Three flat cable bands stand on edge and roll in loops, one inside the other, under a carriage that accelerates at 20 m/s²; this part holds their moving ends. The bands are 24 mm high and up to 4.3 mm thick, their middles are 7 mm apart, and together they pull with about 6 N; 23 mm from the middle band stands the flat side of an arm, with two M4 screws 16 mm apart and 9 mm above the bands' lower edge. A tray's floor lies 5.5 mm below that edge and the carriage's module 28 mm above it, a 2 mm lid closes the top with two M3 screws, 13.5 mm to either side of the middle band, a worn band must come out without unplugging the others, and 25 are needed a year.

Changing one band alone calls for separate slots that open upward, instead of a stack under one clamp. The block is milled from 6061 and anodised.

Its three slots are 4.0 mm wide, so a 4.3 mm band is squeezed by 0.3 mm and grips over the block's 28 mm length. The slots are 23.7 mm deep. The lid therefore presses each band down by another 0.3 mm and keeps it in. Bevels of 0.5 mm at the mouths help the soft jackets in. The walls between the slots are 3 mm thick, which the pitch of 7 mm leaves.

Below the slots is a floor of 3 mm, which clears the tray by 2.5 mm. With its lid the clip stays 2.3 mm under the module. A band can't be changed there: no key reaches the lid's screws, and above the open slots only 4.3 mm is free, where a band needs 23.7 mm of lift. So the carriage is run toward the loops, the arm's two M4 screws are taken out, and the clip is drawn lengthwise from under the module, away from the loops, with its bands still plugged in. Only then does the lid come off.

Toward the arm the block is 14 mm thick beside the last slot, since two M4 threads, 8 mm deep, enter there from the side. On the other side 9 mm is enough for one of the lid's two M3 threads.

The model, in CadQuery:

```python
"""Moving clip."""

import cadquery as cq

PITCH = {3: 0.5, 4: 0.7}
BAND_SQUEEZE = 0.3
Y_BAND_H = 24
Y_BAND_T = 4.3
Y_BANDS = {"signals": 7, "module": 0, "motors": -7}  # one runs inside the other
CLIP_H = Y_BAND_H - BAND_SQUEEZE
CLIP_X = (-18, 23)
CLIP_L = 28
CLIP_BEVEL = 0.5
MOVING_CLIP_FLOOR = 3
SIDE_SCREWS = [(-8, 9), (8, 9)]  # y, z
LID_SCREWS = [(-13.5, 0), (13.5, 0)]  # x, y


def tapped(body, plane, points, m, depth):
    """Blind threads, drilled three pitches deeper."""
    return (
        body.copyWorkplane(plane)
        .pushPoints(points)
        .hole(m, depth)
        .copyWorkplane(plane)
        .pushPoints(points)
        .hole(m - PITCH[m], depth + 3 * PITCH[m])
    )


def clip_body(floor):
    """z = 0 is the bands' lower edge."""
    w = (Y_BAND_T - BAND_SQUEEZE) / 2
    slot = (
        cq.Workplane("XZ")
        .polyline(
            [
                (-w, 0),
                (w, 0),
                (w, CLIP_H - CLIP_BEVEL),
                (w + CLIP_BEVEL, CLIP_H),
                (-w - CLIP_BEVEL, CLIP_H),
                (-w, CLIP_H - CLIP_BEVEL),
            ]
        )
        .close()
        .extrude(CLIP_L / 2, both=True)
    )
    body = cq.Workplane("XY", origin=(sum(CLIP_X) / 2, 0, -floor)).box(
        CLIP_X[1] - CLIP_X[0], CLIP_L, CLIP_H + floor, centered=(True, True, False)
    )
    for x in Y_BANDS.values():
        body = body.cut(slot.translate((x, 0, 0)))
    return tapped(body, cq.Workplane("XY", origin=(0, 0, CLIP_H)), LID_SCREWS, 3, 7)


result = tapped(
    clip_body(MOVING_CLIP_FLOOR),
    cq.Workplane("YZ", origin=(CLIP_X[1], 0, 0)),
    SIDE_SCREWS,
    4,
    8,
)
```
